A saw's side table is a pan of 2.5 mm steel sheet, face up, with its edges folded down 50 mm. Between the folded edges it measures 947 mm across; take it as held along those two edges only. Someone may lean on the middle with 400 N, and the sheet alone would sag.

Design the stiffener that goes under it. Two are fitted, running across, 150 mm either side of the pan's middle, and each should survive the full 400 N by itself. Nothing may show below the folded edges. The bends inside the pan have a radius of 2.5 mm. The table stands indoors and is painted as one piece. We need 600 stiffeners a year.

The stiffener needs depth, a flat face to weld to the sheet and little weight. A channel folded from 2 mm S235 gives all three: 40 mm wide and 30 mm high, with its web against the sheet and its flanges standing away from it. With the sheet it takes up 32.5 mm of the 50 mm available.

With 400 N in the middle of 947 mm, the moment is 95 Nm. The channel's section modulus is about 880 mm³, so the stress is 107 MPa even if the sheet helps nothing. Alone it would bend 1.9 mm; sheet and second rib reduce that.

It is 932 mm long. The 7.5 mm left at each end keeps it off the pan's bends, so it lies flat. It is laser-cut and bent twice, the second time with a gooseneck punch, and the plain shape has no holes to line up.

CAD program (FreeCAD, mm):

```python
"""Extension rib, drawn upside down: the web's face at y = 0 goes up against the sheet, and y points down from there."""

import FreeCAD as App
import Part
from FreeCAD import Vector

EXTENSION_W = 952


def rounded_block(w, y, r):
    """A block from y up to the rib's lips, its two long edges at y rounded."""
    length = EXTENSION_W - 20
    block = Part.makeBox(w, 30 - y, length, Vector(-w / 2, y, -length / 2))
    edges = [e for e in block.Edges
             if abs(e.CenterOfMass.y - y) < 1e-6 and abs(e.CenterOfMass.z) < 1e-6]
    return block.makeFillet(r, edges)


def make_extension_rib():
    t = 2
    outside = rounded_block(40, 0, 2 * t)
    inside = rounded_block(40 - 2 * t, t, t)
    return outside.cut(inside)


result = make_extension_rib()
Part.show(result)
```
